- Encloses the two timing gears of a blower and holds their splash oil, at least 2.5 litres.
- Datum: joint face, midway between two level shafts at x = ±67.5; z outward, y up.
- Gears: tip radius 70.5. Turning parts reach z = 83.3.
- Oil stands at y = -60. It must be filled, vented, drained, and read from the side at x negative.
- The mating plate has a flat oval rim: two half rounds of radius 107, centres 118 apart, with ears. A gasket lies between.
- Six M8 screws come from the plate's side at (±138.9, ±79.9) and (0, ±113).
- Two 6 mm pins at (±153, 34.2) stand 7.6 out of the joint.
- The base lies 275 below the shafts.
- Room pressure inside, warm gear oil, damp outside.
- Yearly need: 400.

A deep, closed oil box at 400 a year suits a cored sand casting in grey iron, machined only at the joint, plugs and sight glass. Walls are 9 mm, with 1.5° of draft along the shafts.

The cover is 96 mm deep, so its floor lies at 87, about 3.7 mm beyond the turning parts. Above, it follows the oval joint. Below, a square sump hangs to y = -200. Between oil level and floor it holds about 304 × 65 × 131 mm, or 2.6 litres, before counting the space near the joint.

The screws come from the plate, so the cover has blind M8 threads 14.5 mm deep. The flange is only 14 mm thick: the upper ears run on as bosses, and the lower holes end in the sump's back wall.

Pin holes are 6.05 mm, so the cover slips on. Raised pads give flat seats for an M16 × 1.5 breather and drain and an M24 × 1.5 sight glass.

The part in CadQuery (millimetres):

```python
"""Gear cover."""

from math import cos, radians, sin, tan
import cadquery as cq

OVAL = 118
DRAFT = 1.5
RIM_R = 107
EAR_CIRCLE_R, EAR_ANGLES, EAR_R, EAR_REACH = 113, (45,), 10, 15
PIN_R = 100
PIN_ANGLE = 20
PIN_D = 6
PIN_IN = 8
PIN_PLAY = 0.05
GEAR_COVER = dict(depth=96, edge=20, boss=42, plug=58, far=-1)
COVER_R, COVER_FLANGE_T = 102, 14
COVER_WALL = 9
SUMP_DEPTH, SUMP_CORNER, SUMP_BACK = 200, 30, 13
PAD_W, PAD_H, PLUG_SEAT_D = 38, 5, 30
PLUG_D = 16
GLASS_D = 24
OIL_LEVEL, GLASS_SEAT_D = -60, 35  # the sight glass is on the side at x negative
COVER_TAP = (8, 6.8, 14.5, 16.5)


def on_oval(radius, angle):
    """A place on the right half round of an oval."""
    return OVAL / 2 + radius * cos(radians(angle)), radius * sin(radians(angle))


def round_oval(radius, angles):
    """Places (x, y, outward angle) at top, bottom and the given angles in each quarter."""
    right = [(*on_oval(radius, a), a) for a in sorted({s * a for a in angles for s in (1, -1)})] + [(0, radius, 90)]
    return right + [(-x, -y, a + 180) for x, y, a in right]


def pair(x, y):
    return [(-x, y), (x, y)]


EARS = [p[:2] for p in round_oval(EAR_CIRCLE_R, EAR_ANGLES)]
PINS = pair(*on_oval(PIN_R, PIN_ANGLE))


def lobe(workplane, radius, reach, flare=12):
    """Outline of a round boss, flaring into the wall that lies within reach."""
    x, y = radius * sin(radians(flare)), radius * cos(radians(flare))
    back = y + (reach + x) * tan(radians(flare))
    return (
        workplane.moveTo(-reach, -back)
        .lineTo(x, -y)
        .threePointArc((radius, 0), (x, y))
        .lineTo(-reach, back)
        .close()
    )


def placed(solid, x, y, angle):
    return solid.rotate((0, 0, 0), (0, 0, 1), angle).translate((x, y, 0))


def cup(grow, start, end, edge):
    """A cover's shape, round above and a square sump below, grown all round."""
    half, top, bottom = OVAL / 2 + COVER_R + grow, COVER_R + grow, -SUMP_DEPTH - grow
    corner = SUMP_CORNER + grow
    return (
        cq.Workplane("XY", origin=(0, 0, start))
        .moveTo(corner - half, bottom)
        .lineTo(half - corner, bottom)
        .tangentArcPoint((half, bottom + corner), relative=False)
        .lineTo(half, 0)
        .tangentArcPoint((OVAL / 2, top), relative=False)
        .lineTo(-OVAL / 2, top)
        .tangentArcPoint((-half, 0), relative=False)
        .lineTo(-half, bottom + corner)
        .tangentArcPoint((corner - half, bottom), relative=False)
        .close()
        .extrude(end - start, taper=DRAFT)
        .faces(">Z")
        .edges()
        .fillet(edge)
    )


def ports(plug, far, **_):
    """Breather, drain and sight glass: the spot face, its diameter, and the thread's."""
    up = (0, 0, 1)
    return [
        (cq.Plane((0, COVER_R + 1, plug), up, (0, 1, 0)), PLUG_SEAT_D, PLUG_D),
        (cq.Plane((0, -SUMP_DEPTH - 1, plug), up, (0, -1, 0)), PLUG_SEAT_D, PLUG_D),
        (cq.Plane((far * (OVAL / 2 + COVER_R + 1), OIL_LEVEL, plug), up, (far, 0, 0)), GLASS_SEAT_D, GLASS_D),
    ]


def cover_body(depth, edge, boss, plug, far):
    """An oil cover's outside, with its joint face on z = 0."""
    flange = cq.Workplane("XY", origin=(0, 0, COVER_FLANGE_T))
    ears = round_oval(EAR_CIRCLE_R, EAR_ANGLES)

    body = flange.slot2D(OVAL + 2 * RIM_R, 2 * RIM_R).extrude(-COVER_FLANGE_T, taper=DRAFT)
    ear = lobe(flange, EAR_R, EAR_REACH).extrude(-COVER_FLANGE_T, taper=DRAFT)
    for place in ears:
        body = body.union(placed(ear, *place))

    body = body.union(cup(0, SUMP_BACK, depth, edge))

    skin = cup(PAD_H - 0.5, SUMP_BACK, depth - 1, edge)
    for seat, *_ in ports(plug, far):
        pad = lobe(cq.Workplane(seat), PAD_W / 2, plug, flare=DRAFT).extrude(COVER_WALL, both=True)
        body = body.union(skin.intersect(pad))

    ear_boss = (
        lobe(flange, EAR_R, EAR_REACH)
        .extrude(boss - COVER_FLANGE_T, taper=DRAFT)
        .faces(">Z")
        .edges()
        .fillet(2)
    )
    for place in [p for p in ears if p[1] > 0]:
        body = body.union(placed(ear_boss, *place))
    return body


def cover_room(depth, edge, **_):
    room = cup(-COVER_WALL, SUMP_BACK + COVER_WALL, depth - COVER_WALL, max(edge - COVER_WALL, 5))
    radius = COVER_R - COVER_WALL
    mouth = cq.Workplane("XY").slot2D(OVAL + 2 * radius, 2 * radius).extrude(SUMP_BACK + COVER_WALL)
    return room.union(mouth)


shell = cover_body(**GEAR_COVER).cut(cover_room(**GEAR_COVER))

thread, core, thread_depth, drill_depth = COVER_TAP
shell = (
    shell.cut(cq.Workplane("XY").pushPoints(EARS).circle(thread / 2).extrude(thread_depth))
    .cut(cq.Workplane("XY").pushPoints(EARS).circle(core / 2).extrude(drill_depth))
    .cut(cq.Workplane("XY").pushPoints(PINS).circle((PIN_D + PIN_PLAY) / 2).extrude(PIN_IN + 1))
)

for seat, seat_d, d in ports(**GEAR_COVER):
    shell = shell.cut(cq.Workplane(seat).circle(seat_d / 2).extrude(PAD_H))
    shell = shell.cut(cq.Workplane(seat).circle(d / 2).extrude(-2 * COVER_WALL))

result = shell
```
